On a cord-driven hand orthosis this piece holds the cords on the thumb between knuckle and end joint.

Datum: the knuckle, x toward the tip, angles from the thumb's back toward the index finger.

- Thumb radius: 11.6 mm at x = 0, 10.8 at 18, 10.2 at 36, where the end joint is.
- Opening cord, up to 37 N, along the back at 7°. It runs in a PTFE guide, 2.5 × 9 mm, from x = 7.5 to 16.5, which is lashed on, and must still be guided near x = 30. The cord is 0.5 mm thick. It turns at the tip, comes back on the index finger's side at 59°, and crosses the back under the guide at x = 12.
- A rubber link, 7.5 × 1 mm, comes from behind at 7° and ends at x = 7; its last 5 mm are for the joint.
- Closing cord: turns by 51° with 59 N in it on an eyelet, 3 × 5 mm, at x = 19.5, 13.1 mm from the thumb's axis. It pulls the eyelet away with 51 N.
- Elastic strips, 2.2 × 1.2 mm, at 71° (x = 15 to 24) and −97° (x = 9 to 18).
- Goes on over the tip and is then drawn snug.
- Ten a year, each to measure.

The 51 N under the thumb shape this ring. From 150° to 256° the band is 9 × 2.4 mm, with a bending section of 9 × 2.4² / 6 = 8.6 mm³. Next to it the band is 7 × 1.5 mm and has 2.6 mm³. The eyelet's tunnel slopes into the band at 45° on both sides, so there is no sharp corner beside the load. I estimate 28 MPa, still to be tested. The eyelet's seat, 3.1 mm wide, cuts through the band at 180° and leaves 1 mm of wall toward the thumb and 0.9 mm outside. The 8.6 mm³ don't hold there, so the test must pull on the eyelet itself.

Along the back runs a strip 7.5 mm wide and 1.2 mm thick. It carries a lap for the rubber link, a saddle with lashing holes for the guide, and a bridge from x = 28 to 33 that leads the opening cord on.

From the strip the band goes round the far side and underneath to a block near the index finger. The last gap is closed by a cord tie, which draws the ring snug. Each side block has a glue slot for its strip and a hole for a cord.

Sintered PA12 suits a shape that changes with every wearer and needs no supports.

The part in CadQuery (millimetres):

```python
"""Thumb ring."""

import math
import cadquery as cq

THUMB_GIRTH = ((-42, 14.5), (-30, 13.8), (-14, 12.6), (0, 11.6), (18, 10.8), (36, 10.2), (46, 9.7), (55, 9.2))
GUIDE_LENGTH = 9
LASH_X = 2.5
LASH_Y = 2.4
LASH_HOLE = 1.4
EYELET_LENGTH = 5
EYELET_SEAT = 3.1
WALL, NIP, EASE, GLUE_GAP = 1.5, 0.15, 0.3, 0.1  # bands are NIP under the digit's size, what doesn't grip is EASE over it
CORD_HOLE, EYE_DEPTH = 1.5, 1.65  # a hole takes two cords side by side; its axis lies that deep under a block's top
STRIP, STRIP_LANE, CORD_LANE = (2.2, 1.2), 1.15, 1.5  # a side block holds the strip toward the palm and the cord toward the back
SADDLE_W = 8
SADDLE_H = 1.6
TIE_ANGLE = 32
SIDE_BLOCK = (6.4, 3.7)
TUNNEL = (8, 4.8)
EYELET_Z = 2.35
SOLE = (7, 2.4)
THUMB_TAIL, TAIL_W, TAIL_T, TAIL_ANGLE = (-30, 33), 7.5, 1.2, 7
TAIL_BRIDGES = ((-30, -25), (-12, -5.5), (28, 33))
TAIL_GUIDE = (7.5, 16.5)
LINK_X = (-10.5, 7)
LINK_T = 1
LINK_LAP = 5
TAIL_RAIL = (1.2, 2)
TAIL_SLITS = (-21.5, -16.5, 20, 24)
SLIT = 0.5
THUMB_BLOCKS = (((15, 24, 66), (9, 18, -92)), ((39, 48, 65), (39, 48, -84)))  # rear and front; near and far
THUMB_BANDS = ((16, 23), (42, 50))
THUMB_SOLE = (14, THUMB_BANDS[0][1], 150, 256)  # ends and angles of the ring's band where it takes the closing cord's pull
SLOPED_TUNNEL = (12.4, 4.4, 45)  # foot, height and flank angle of the tunnel on it


def sind(a):
    return math.sin(math.radians(a))


def cosd(a):
    return math.cos(math.radians(a))


def rod(d, start, end):
    way = cq.Vector(end) - cq.Vector(start)
    return cq.Solid.makeCylinder(d / 2, way.Length, cq.Vector(start), way)


def girth(rows, x):
    for (x0, r0), (x1, r1) in zip(rows, rows[1:]):
        if x <= x1:
            break
    return r0 + (r1 - r0) * (x - x0) / (x1 - x0)


def spot(x, angle, radius):
    return cq.Vector(x, radius * sind(angle), radius * cosd(angle))


def on_skin(rows, x0, x1, angle, level=False):
    """The place of a block that lies on a digit from x0 to x1: x along the skin, z out of it."""
    r0, r1 = girth(rows, x0), girth(rows, x1)
    if level:
        r0 = r1 = max(r0, r1)
    a, b = spot(x0, angle, r0), spot(x1, angle, r1)
    return cq.Location(cq.Plane((a + b) * 0.5, b - a, (b - a).cross(spot(0, angle + 90, 1))))


def band(rows, x0, x1, a0, a1, wall=WALL):
    """Part of a ring that lies on a digit, a little under its size."""
    inside = [(x, girth(rows, x) - NIP) for x in (x0, *(x for x, _ in rows if x0 + 1 < x < x1 - 1), x1)]
    outside = [(x, r + wall) for x, r in inside[::-1]]
    plane = cq.Plane(cq.Vector(0, 0, 0), cq.Vector(1, 0, 0), spot(0, a1 - 90, 1))
    return cq.Workplane(plane).polyline(inside + outside).close().revolve(a1 - a0, (0, 0, 0), (1, 0, 0)).val()


def strip(stations, width, thick):
    """A slim strip through stations (x, angle, radius of its underside)."""
    sections = []
    for x, angle, radius in stations:
        plane = cq.Plane(spot(x, angle, radius + thick / 2), spot(0, angle + 90, 1), cq.Vector(1, 0, 0))
        sections.append(cq.Workplane(plane).rect(width, thick).val())
    return cq.Solid.makeLoft(sections)


def block(place, length, size):
    body = (
        cq.Workplane("XY", origin=(0, 0, -0.1))
        .box(length, size[0], size[1] + 0.1, centered=(True, True, False))
        .edges("|X and >Z")
        .fillet(0.8)
    )
    return body.val().moved(place)


def cord_hole(place, length, size):
    """Its mouths are flared, so that the cord meets no edge."""
    r, half = CORD_HOLE / 2, length / 2
    flared = (
        cq.Workplane("XZ")
        .polyline([
            (0, -half - 0.6), (r + 0.2, -half - 0.6), (r + 0.2, -half - 0.1), (r, 0.5 - half),
            (r, half - 0.5), (r + 0.2, half + 0.1), (r + 0.2, half + 0.6), (0, half + 0.6),
        ])
        .close()
        .revolve(360, (0, 0, 0), (0, 1, 0))
    )
    return flared.val().moved(place * cq.Location((0, 0, size[1] - EYE_DEPTH), (0, 1, 0), 90))


def eyelet_at(place):
    """The place of the eyelet in a tunnel, with z toward the fingertip."""
    return place * cq.Location((-EYELET_LENGTH / 2, 0, EYELET_Z), (0, 1, 0), 90)


def eyelet_seat(place, reach):
    return rod(EYELET_SEAT, (0, 0, -reach), (0, 0, EYELET_LENGTH + reach)).moved(eyelet_at(place))


def side_seat(rows, x0, x1, angle, level=False):
    """Place and length of a side block, and which way the palm lies."""
    return on_skin(rows, x0, x1, angle, level), x1 - x0, math.copysign(1, angle)


def cord_lane(place, length, palm):
    return place * cq.Location((0, -palm * CORD_LANE, 0)), length


def strip_lane(seat, size=SIDE_BLOCK):
    """Middle and length of the strip's slot in a side block."""
    place, length, palm = seat
    return place * cq.Location((0, palm * STRIP_LANE, size[1] - EYE_DEPTH - 0.1)), length


def side_holes(seat, size=SIDE_BLOCK, reach=3.5):
    middle, length = strip_lane(seat, size)
    slot = cq.Workplane("XY").box(length + 2 * reach, *[side + 2 * GLUE_GAP for side in STRIP])
    return [cord_hole(*cord_lane(*seat), size), slot.val().moved(middle)]


def tie_hole(rows, x, angle):
    return rod(CORD_HOLE, spot(x, angle, girth(rows, x) - 1), spot(x, angle, girth(rows, x) + 3))


def saddle(place):
    return block(place, GUIDE_LENGTH, (SADDLE_W, SADDLE_H))


def lashing_ways(place):
    """Two pairs of holes in a saddle, each joined by a groove on the skin side, and a groove under the guide for the tie and the returning opening cord."""
    groove = cq.Workplane("XY", origin=(0, 0, SADDLE_H - 0.7)).box(1.4, SADDLE_W + 3, 2, centered=(True, True, False))
    holes = cq.Workplane("XY", origin=(0, 0, -4)).rarray(2 * LASH_X, 2 * LASH_Y, 2, 2).circle(LASH_HOLE / 2).extrude(8)
    joints = cq.Workplane("XY", origin=(0, 0, 0.78)).pushPoints([(-LASH_X, 0), (LASH_X, 0)]).rect(1, 2 * LASH_Y).extrude(-4)
    return groove.union(holes).union(joints).val().moved(place)


def on_tail(x0, x1):
    return on_skin(THUMB_GIRTH, x0, x1, TAIL_ANGLE) * cq.Location((0, 0, EASE + 0.2)), x1 - x0


THUMB_SADDLE, TAIL_SEATS, TAIL_BRIDGE = on_tail(*TAIL_GUIDE)[0], [on_tail(*span) for span in TAIL_BRIDGES], (TAIL_W - 0.4, 3.8)
LINK_AT, LINK_LENGTH = on_skin(THUMB_GIRTH, *LINK_X, TAIL_ANGLE) * cq.Location((0, 0, 0.2)), LINK_X[1] - LINK_X[0]
THUMB_SEATS = [[side_seat(THUMB_GIRTH, *span, True) for span in pair] for pair in THUMB_BLOCKS]
THUMB_TUNNEL = on_skin(THUMB_GIRTH, *THUMB_BANDS[0], 180), EYELET_LENGTH - 0.4
THUMB_TIE_AT = (sum(TAIL_GUIDE) / 2, TAIL_ANGLE - TIE_ANGLE - 10)


def link_room():
    room = cq.Workplane("XY", origin=(0, 0, LINK_T + GLUE_GAP - 4)).box(LINK_LENGTH + 0.4, 2 * TAIL_W, 4, centered=(True, True, False))
    return room.val().moved(LINK_AT)


def tail_strip(x0, x1):
    return strip([(x, TAIL_ANGLE, girth(THUMB_GIRTH, x) + EASE) for x in (x0, (x0 + x1) / 2, x1)], TAIL_W, TAIL_T)


def tail_rails(x0, x1):
    """A rail on each edge of the tail, parted by slits."""
    stops = [x0, *[x + s * SLIT / 2 for x in TAIL_SLITS if x0 < x < x1 for s in (-1, 1)], x1]
    tilt = cq.Location((0, 0, 0), (1, 0, 0), -TAIL_ANGLE)
    return [strip([(x, 0, girth(THUMB_GIRTH, x) + 0.7) for x in ends], *TAIL_RAIL).moved(tilt * cq.Location((0, side * (TAIL_W / 2 - 1), 0)))
            for ends in zip(stops[::2], stops[1::2]) for side in (-1, 1)]


def sloped_tunnel(place, length):
    foot, height, angle = SLOPED_TUNNEL
    top = foot / 2 - height / math.tan(math.radians(angle))
    z = TUNNEL[1]
    body = (
        cq.Workplane("YZ")
        .polyline([(-foot / 2, z - height), (foot / 2, z - height), (top, z), (-top, z)])
        .close()
        .extrude(length / 2, both=True)
    )
    return body.val().moved(place)


rows, (near, far) = THUMB_GIRTH, THUMB_BLOCKS[0]

# The strip along the back, with the lap for the link, the saddle and the last of TAIL_BRIDGES; the other two are on the piece behind the link
part = (
    cq.Workplane(obj=tail_strip(TAIL_GUIDE[0] + 0.5, THUMB_TAIL[1] - 0.2))
    .union(block(*on_tail(LINK_X[1] - LINK_LAP, TAIL_GUIDE[0] + 0.8), (TAIL_W - 0.2, SADDLE_H + 0.1)))
    .union(saddle(THUMB_SADDLE))
    .union(block(*TAIL_SEATS[2], TAIL_BRIDGE))
)
for rail in tail_rails(TAIL_GUIDE[1] + 0.2, TAIL_BRIDGES[2][0] + 1):
    part = part.union(rail)

# A band runs from the tail round the far side and under the thumb to the near block; a tie closes the gap
part = part.union(band(rows, *THUMB_BANDS[0], near[2], 360 + far[2] + 9))
part = part.union(band([(x, r + 0.25) for x, r in rows], far[0] + 0.5, far[1] + 1.5, far[2] + 5, TAIL_ANGLE - 12, WALL - 0.3))
for place, length, _ in THUMB_SEATS[0]:
    part = part.union(block(place, length, SIDE_BLOCK))

# Under the thumb the band is wider and thicker, and carries the eyelet's tunnel
part = part.union(band(rows, *THUMB_SOLE, SOLE[1])).union(sloped_tunnel(*THUMB_TUNNEL))

for hole in (cord_hole(*TAIL_SEATS[2], TAIL_BRIDGE), eyelet_seat(THUMB_TUNNEL[0], 4), *side_holes(THUMB_SEATS[0][0], reach=2), *side_holes(THUMB_SEATS[0][1], reach=6),
             lashing_ways(THUMB_SADDLE), tie_hole(rows, *THUMB_TIE_AT), link_room()):
    part = part.cut(hole)

result = part
```
